Please design the body of a small high-vacuum chamber, ten a year. A beam crosses it, and a probe slides along it.

Datum is where the beam axis crosses the chamber's long axis. A closing cap meets the body 109 mm behind the datum and a flange's neck 201 mm ahead. Both have a 55 x 35 mm outline with 1 mm corners and a 1 mm lip of 48.4 x 28.4 mm that centres them inside. The beam passes through the two broad sides, 35 mm apart. In front comes a port ring with a 30 mm bore and a spigot 33.8 mm across, 1 mm long. Behind comes a hollow pivot with a spigot 21.8 mm across, 3 mm long, which carries the whole chamber and up to 36 N m about the beam.

The probe's fork is 42 mm wide. All four neighbours are welded on, and the pivot's seam can only be reached through the front port. Outside is air at 1 bar.

A drawn 55 x 35 x 3 mm box section already has the neighbours' outline, so the body is 310 mm of it, sawn, with both ends milled square, since each takes a vacuum-tight butt weld. It is 6061-T6, which can be TIG welded. Inside it measures 49 x 29 mm. That gives the fork 3.5 mm on each side and the lips 0.3 mm.

The broad wall spans 49 mm. Air pressure bends it to 0.1 x 49² / (2 x 3²) = 13 MPa, so it needs no ribs.

The front port is bored 30 mm, wide enough to weld the pivot from inside. A step of 34 mm, 1 mm deep, takes the port ring's spigot and puts that seam in the bore, where the torch reaches it. The rear hole is 22 mm right through the wall, so the pivot's spigot ends flush inside. Both holes have a 0.5 mm lead-in.

The model, in CadQuery:

```python
"""Chamber tube."""

import cadquery as cq

BREAK = 0.5  # edge breaks and lead-ins
TRUNNION_SPIGOT = 22
TUBE_W, TUBE_H, TUBE_WALL, TUBE_R = 55, 35, 3, 1
TAIL, END_T = 112, 3
SPIGOT_L = 1
TUBE_START = END_T - TAIL
PORT_SPIGOT = 34
PORT_BORE = 30
FLANGE_W = 207
WELD_NECK = 6  # of the tube's own outline, so that the butt weld joins flush sides
TUBE_END = FLANGE_W - WELD_NECK

tube = (
    cq.Workplane("XY", origin=(0, 0, TUBE_START))
    .rect(TUBE_W, TUBE_H)
    .extrude(TUBE_END - TUBE_START)
    .edges("|Z")
    .fillet(TUBE_R)
    .faces(">Z")
    .workplane(origin=(0, 0, 0))
    .rect(TUBE_W - 2 * TUBE_WALL, TUBE_H - 2 * TUBE_WALL)
    .cutThruAll()
)

# the step puts the port ring's seam into the bore, where the torch reaches it
tube = (
    tube.faces("<Y")
    .workplane(origin=(0, 0, 0))
    .cboreHole(PORT_BORE, PORT_SPIGOT, SPIGOT_L, depth=TUBE_WALL)
    .faces("<Y")
    .edges("%CIRCLE")
    .chamfer(BREAK)
)

tube = (
    tube.faces(">Y")
    .workplane(origin=(0, 0, 0))
    .cskHole(TRUNNION_SPIGOT, TRUNNION_SPIGOT + 2 * BREAK, 90, depth=TUBE_WALL)
)

result = tube
```
